A sprung thumb lever clamps the work on a heated stage. The part to design is the lever's bearing, in a notch of the stage's outer ring. Coordinates: x outward from the stage's axis, z up from its foot.

- Ring wall: x 69 to 75, top at z 100. Notch 12 wide, floor at z 83, with a hole for an M2.5 screw from below at x 71.5.
- Lever: 6 thick, turning on a Ø3 pin at x 73, z 93. Its lower arm hangs outside the ring, with its inner face at x 84.
- A Ø4 spring pushes that arm outward at z 77 with 5.6 N; its inner end sits at x 76.4. The pin then carries 16.5 N.
- The thumb presses the arm in; it must stop after about 14°.
- This part may not rise above z 100.
- Around 50 °C. Yearly: 150.

Pin, spring and stop all belong to one lever, so one piece holds all three. It is milled from 303 flat bar. Steel suits the small features: the M2.5 screw finds only 4 mm of thread, and behind the spring's pocket 1.2 mm of metal remain.

The body is 11.9 mm wide and fills the notch, which keeps it from turning on its single screw. A slot 6.2 mm wide takes the lever. The pin's hole is reamed for a press fit through both cheeks, each almost 3 mm thick.

Outside the ring a toe hangs down to z 72, 0.2 mm clear of the wall. A pocket 4.2 mm wide and 2.6 deep in its face locates the spring. The toe's lower edge, at x 79, is also the stop: the lever's arm meets it after 14°. The top ends at z 98.

The part in FreeCAD (millimetres):

```python
"""Clamp fork."""

import FreeCAD as App
import Part
from FreeCAD import Vector

UP = Vector(0, 0, 1)
RIGHT = Vector(1, 0, 0)
BACK = Vector(0, 1, 0)

PRESS = 0.02  # the pin's hole is reamed this much under the pin's size
GUARD_D = 150
GUARD_TOP = 100
NOTCH_W, NOTCH_Z = 12, 83
THUMB_PIVOT = (73, 93)
THUMB_T = 6
FORK_TOE = (79, 72)
THUMB_PIN = Vector(THUMB_PIVOT[0], -NOTCH_W / 2, THUMB_PIVOT[1])
THUMB_SPRING, THUMB_SEAT = (4, 0.5, 12), Vector(FORK_TOE[0] - 2.6, 0, 77)
FORK_FLOOR = NOTCH_Z + 4
FORK_SCREW = Vector(71.5, 0, FORK_FLOOR - 8)


def block(x0, x1, y0, y1, z0, z1):
    return Part.makeBox(x1 - x0, y1 - y0, z1 - z0, Vector(x0, y0, z0))


(toe_x, toe_z), heel, half = FORK_TOE, GUARD_D / 2 + 0.2, NOTCH_W / 2 - 0.05
top = GUARD_TOP - 2
points = [(67, NOTCH_Z), (heel, NOTCH_Z), (heel, toe_z), FORK_TOE, (toe_x, top), (67, top)]
profile = Part.makePolygon([Vector(x, -half, z) for x, z in [*points, points[0]]])
fork = Part.Face(profile).extrude(BACK * (2 * half))

# the two top edges that run along y
corners = [e for e in fork.Edges if abs(e.CenterOfMass.z - top) < 1e-4 and abs(e.CenterOfMass.y) < 1e-4]
fork = fork.makeFillet(2, corners)

fork = fork.cut(block(60, toe_x, -THUMB_T / 2 - 0.1, THUMB_T / 2 + 0.1, FORK_FLOOR, GUARD_TOP))
fork = fork.cut(Part.makeCylinder((3 - PRESS) / 2, NOTCH_W, THUMB_PIN, BACK))
fork = fork.cut(Part.makeCylinder((THUMB_SPRING[0] + 0.2) / 2, THUMB_SPRING[2], THUMB_SEAT, RIGHT))
fork = fork.cut(Part.makeCylinder(2.5 / 2, 9, FORK_SCREW, UP))

result = fork.removeSplitter()
Part.show(result)
```
